Connect the piston of a slotted cylinder to its load. Heights from the bore axis, lengths from the middle.

- Bore 32 mm; slot 5.2 mm wide; barrel top at 20.
- Two piston ends: 14.97 mm stubs, shoulders at 18, held by 4 mm pins at 10.
- Inner band passes at 7.7 to 11.6, 9.2 wide; outer strip at 23.2, 8 wide.
- Band guides at each end: 2.1 mm pegs, 4 long, 14 high at length 18 and 20.9 high at length 20.
- Runners: dovetails 2.6 to 3.4 wide, 8.7 either side, seated at 20.8.
- Wipers: at 36, M3, 8 either side, 28.7 high.
- Two switch magnets, 5 × 20 mm.
- Load face, at most 43 high: four M5 on 55 × 16 mm; three 5.5 mm cross holes, 17.5 apart, 4.5 below it.

Loads: 580 N thrust, reversing every stroke; 315 N up or down; 67 N sideways. -20 to 80 °C. 1,200 a year.

The thrust reverses at every stroke, so I want no joint between hub and load. One 6063-T6 extrusion gives carriage, web and hub. It is sawn to 72 mm, and milling sets hub and web back so that both bands can leave the slot.

The web is 4 mm thick, with 0.6 mm to each side of the slot. The critical place is the floor under the outer strip. The couple is 580 N × 21.55 mm = 12.5 N m, which puts 47 N/mm on the end of a 40 mm floor. At 2.5 mm thick it bends with about 28 MPa nominal. Corners of 0.8 mm in the tunnel and 1.5 mm at the web limit the peak, which I put near 54 MPa, or 62 MPa with the 315 N of lift as well. The fatigue limit is about 65 MPa, so that needs an endurance test.

The hub is bored 15 mm for the stubs and clears the bore by at least 0.6 mm. Each pin stops on a step, and a 3.1 mm hole behind it lets a punch drive it out. The load face comes out 33 mm high.

The part in FreeCAD (millimetres):

```python
"""Yoke. x runs along the stroke from the middle; z runs up from the barrel's underside, so the bore axis is at z = 32."""

import FreeCAD as App
import Part
from FreeCAD import Vector
from math import radians, tan

SQUARE = 52
HALF = SQUARE / 2
BORE_Z = 32
DRILL_POINT = 118
M3 = 3
M3_DRILL = 2.5
M5 = 5
M5_DRILL = 4.2
EDGE_R = 0.5
EDGE_BREAK = 0.3
CARRIAGE_L, CARRIAGE_W, CARRIAGE_TOP, CARRIAGE_BOTTOM = 86, 25, 65, 52.8
WIPER_T = 7
YOKE_L = CARRIAGE_L - 2 * WIPER_T
TOP_HOLES_X, TOP_HOLES_Y = 55, 16
TOP_TAP_DEPTH, TOP_DRILL_DEPTH = 9, 10.3
CROSS_D, CROSS_PITCH, CROSS_Z = 5.5, 17.5, CARRIAGE_TOP - 4.5
RELIEF_W, RELIEF_FLOOR_W, RELIEF_DEPTH, SCRIBE = 10, 7, 0.4, 0.3
TUNNEL_W, TUNNEL_FLOOR, TUNNEL_ROOF, TUNNEL_R = 9, 54.8, 57, 0.8
KEEL_W, KEEL_DEPTH = 9.5, 0.5  # between the wear strips; it thickens the tunnel's floor, which carries the thrust
KEEL_Z = CARRIAGE_BOTTOM - KEEL_DEPTH
WEB_T, WEB_ROOT_R, BODY_L, BODY_R, BODY_FLAT_Z = 4, 1.5, 36, 15.4, 20
FLOOR_L, WEB_STEP_Z = 40, 51  # the floor and the top of the web reach beyond the hub
GAP_R, SETBACK_R = 2, 1.5  # corners of the strip's gap, and inside corners at the ends of floor and web
HUB_BORE, HUB_LEAD_IN = 15, 0.5  # H7, takes both piston ends
BAND_TUNNEL = [(3, 38), (5, 39.5), (5, 43), (4, 44)]  # one side of the inner band's way through the yoke, as (y, z)
PIN_D = 4
PIN_L = 24
PIN_X = 10
PIN_LEAD_IN = 0.4
PUNCH_D = 3.1
MAGNET_D, MAGNET_L, MAGNET_Y, MAGNET_Z, MAGNET_PLAY = 5, 20, 9.7, 26.3, 0.1
WEAR_Y = 8.7
WEAR_NECK_W = 2.6
WEAR_ROOT_W = 3.4
WEAR_TOP = 54
WEAR_PLAY = 0.15
WIPER_SCREW_Y, WIPER_SCREW_Z = 8, 60.7
WIPER_TAP_DEPTH, WIPER_DRILL_DEPTH = 4.8, 5.6
PEG_D = 2
PEGS = [(BODY_L / 2, 46), (FLOOR_L / 2, 52.9)]  # their roots, as (x, z)
PEG_REAM_DEPTH, PEG_DRILL, PEG_DRILL_DEPTH = 4.5, 1.9, 5.1


def point_length(d):
    """Length of a twist drill's point."""
    return d / 2 / tan(radians(DRILL_POINT / 2))


def aim(at, along):
    """Puts a piece's origin at a point, with its z along a direction."""
    return App.Placement(Vector(*at), App.Rotation(Vector(0, 0, 1), Vector(*along)))


def hole(at, along, d, depth, point=True, mouth=0):
    """The room that a drill leaves: full size to depth, with or without its point, and with a 45 degree mouth."""
    lip = [(d / 2 + mouth, 0), (d / 2, mouth)] if mouth else [(d / 2, 0)]
    outline = [(0, 0), *lip, (d / 2, depth), (0, depth + point_length(d) * point), (0, 0)]
    profile = Part.Face(Part.makePolygon([Vector(r, 0, z) for r, z in outline]))
    room = profile.revolve(Vector(0, 0, 0), Vector(0, 0, 1), 360)
    room.Placement = aim(at, along)
    return room


def both_sides(half):
    """An outline that is symmetric about its first coordinate."""
    return half + [(-a, b) for a, b in reversed(half) if a]


def dovetail(play):
    """One side of a wear strip's dovetail, as (y, z) about its middle; play widens it to its groove."""
    return [(WEAR_NECK_W / 2 + play, CARRIAGE_BOTTOM), (WEAR_ROOT_W / 2 + play, WEAR_TOP - WEAR_PLAY + play)]


def relief_section():
    """The shallow channel along the top of the carriage and the wipers."""
    return both_sides([(RELIEF_FLOOR_W / 2, CARRIAGE_TOP - RELIEF_DEPTH), (RELIEF_W / 2, CARRIAGE_TOP)])


def prism(outline, y=0):
    """An outline, as (y, z), over the yoke's length."""
    points = [Vector(-YOKE_L / 2, y + a, b) for a, b in outline]
    return Part.Face(Part.makePolygon(points + points[:1])).extrude(Vector(YOKE_L, 0, 0))


def bar(width, bottom, top):
    """A rectangular bar over the yoke's length."""
    return Part.makeBox(YOKE_L, width, top - bottom, Vector(-YOKE_L / 2, -width / 2, bottom))


def rod(r):
    """A round bar on the bore axis, over the yoke's length."""
    return Part.makeCylinder(r, YOKE_L, Vector(-YOKE_L / 2, 0, BORE_Z), Vector(1, 0, 0))


def long_edges(shape):
    """The edges that run along x."""
    return [e for e in shape.Edges if e.BoundBox.XLength > YOKE_L / 2]


def yoke_extrusion():
    """The extrusion: carriage, keel, web, and the hub that runs in the bore."""
    keel = both_sides([(KEEL_W / 2 - KEEL_DEPTH, KEEL_Z), (KEEL_W / 2, CARRIAGE_BOTTOM)])
    web_roots = both_sides([(WEB_T / 2, BORE_Z + BODY_R), (WEB_T / 2, KEEL_Z)])
    carriage = bar(CARRIAGE_W, CARRIAGE_BOTTOM, CARRIAGE_TOP)
    carriage = carriage.makeFillet(EDGE_R, long_edges(carriage))
    web = bar(WEB_T, BORE_Z, CARRIAGE_BOTTOM)
    body = carriage.multiFuse([prism(keel), web, rod(BODY_R)]).removeSplitter()
    for corners, radius in ((web_roots, WEB_ROOT_R), (keel, EDGE_R)):
        edges = long_edges(body)
        body = body.makeFillet(radius, [
            min(edges, key=lambda e: e.CenterOfMass.distanceToPoint(Vector(0, y, z))) for y, z in corners
        ])
    body = body.cut(rod(HUB_BORE / 2))
    body = body.cut(bar(SQUARE, 0, BODY_FLAT_Z))
    body = body.cut(prism(both_sides(BAND_TUNNEL)))

    tunnel = bar(TUNNEL_W, TUNNEL_FLOOR, TUNNEL_ROOF)
    for z, radius in ((TUNNEL_FLOOR, TUNNEL_R), (TUNNEL_ROOF, EDGE_R)):
        tunnel = tunnel.makeFillet(radius, [e for e in long_edges(tunnel) if abs(e.CenterOfMass.z - z) < 0.01])
    body = body.cut(tunnel)

    body = body.cut(prism(relief_section()))
    for side in (-1, 1):
        body = body.cut(prism(both_sides(dovetail(WEAR_PLAY)), side * WEAR_Y))
        scribe = [(SCRIBE, CROSS_Z), (0, CROSS_Z + SCRIBE), (-SCRIBE, CROSS_Z), (0, CROSS_Z - SCRIBE)]
        body = body.cut(prism(scribe, side * CARRIAGE_W / 2))
    return body.removeSplitter()


yoke = yoke_extrusion()
for end in (-1, 1):
    inward = (-end, 0, 0)
    # Hub, web and tunnel floor end short of the carriage, so that both bands can leave the slot
    for length, width, top in ((FLOOR_L, SQUARE, CARRIAGE_BOTTOM), (BODY_L, SQUARE, WEB_STEP_Z), (FLOOR_L, TUNNEL_W, TUNNEL_FLOOR + GAP_R)):
        face_x = end * length / 2
        setback = Part.makeBox(YOKE_L, width, top, Vector(min(face_x, face_x + end * YOKE_L), -width / 2, 0))
        setback = setback.makeFillet(GAP_R, long_edges(setback))
        setback = setback.makeFillet(SETBACK_R, [e for e in setback.Edges if abs(e.CenterOfMass.x - face_x) < 0.01])
        yoke = yoke.cut(setback)
    yoke = yoke.cut(Part.makeCone(HUB_BORE / 2 + HUB_LEAD_IN, HUB_BORE / 2 - HUB_LEAD_IN, 2 * HUB_LEAD_IN,
                                  Vector(end * BODY_L / 2, 0, BORE_Z), Vector(*inward)))
    for x, z in PEGS:
        yoke = yoke.cut(hole((end * x, 0, z), inward, PEG_D, PEG_REAM_DEPTH, point=False))
        yoke = yoke.cut(hole((end * x, 0, z), inward, PEG_DRILL, PEG_DRILL_DEPTH))
    # The pin stops on the end of its hole, and is driven out again through the smaller one
    mouth = (end * PIN_X, BODY_R, BORE_Z)
    yoke = yoke.cut(hole(mouth, (0, -1, 0), PIN_D, BODY_R + PIN_L / 2, mouth=PIN_LEAD_IN))
    yoke = yoke.cut(hole(mouth, (0, -1, 0), PUNCH_D, 2 * BODY_R))
    for side in (-1, 1):
        mouth = (end * YOKE_L / 2, side * WIPER_SCREW_Y, WIPER_SCREW_Z)
        yoke = yoke.cut(hole(mouth, inward, M3, WIPER_TAP_DEPTH, point=False, mouth=EDGE_BREAK))
        yoke = yoke.cut(hole(mouth, inward, M3_DRILL, WIPER_DRILL_DEPTH, point=False))
        mouth = (end * TOP_HOLES_X / 2, side * TOP_HOLES_Y / 2, CARRIAGE_TOP)
        yoke = yoke.cut(hole(mouth, (0, 0, -1), M5, TOP_TAP_DEPTH, point=False, mouth=EDGE_BREAK))
        yoke = yoke.cut(hole(mouth, (0, 0, -1), M5_DRILL, TOP_DRILL_DEPTH, point=False))
for x in (-CROSS_PITCH, 0, CROSS_PITCH):
    yoke = yoke.cut(Part.makeCylinder(CROSS_D / 2, SQUARE, Vector(x, -HALF, CROSS_Z), Vector(0, 1, 0)))
for side in (-1, 1):
    yoke = yoke.cut(hole((BODY_L / 2, side * MAGNET_Y, MAGNET_Z), (-1, 0, 0), MAGNET_D + MAGNET_PLAY, (BODY_L + MAGNET_L) / 2))

result = yoke.removeSplitter()
Part.show(result)
```
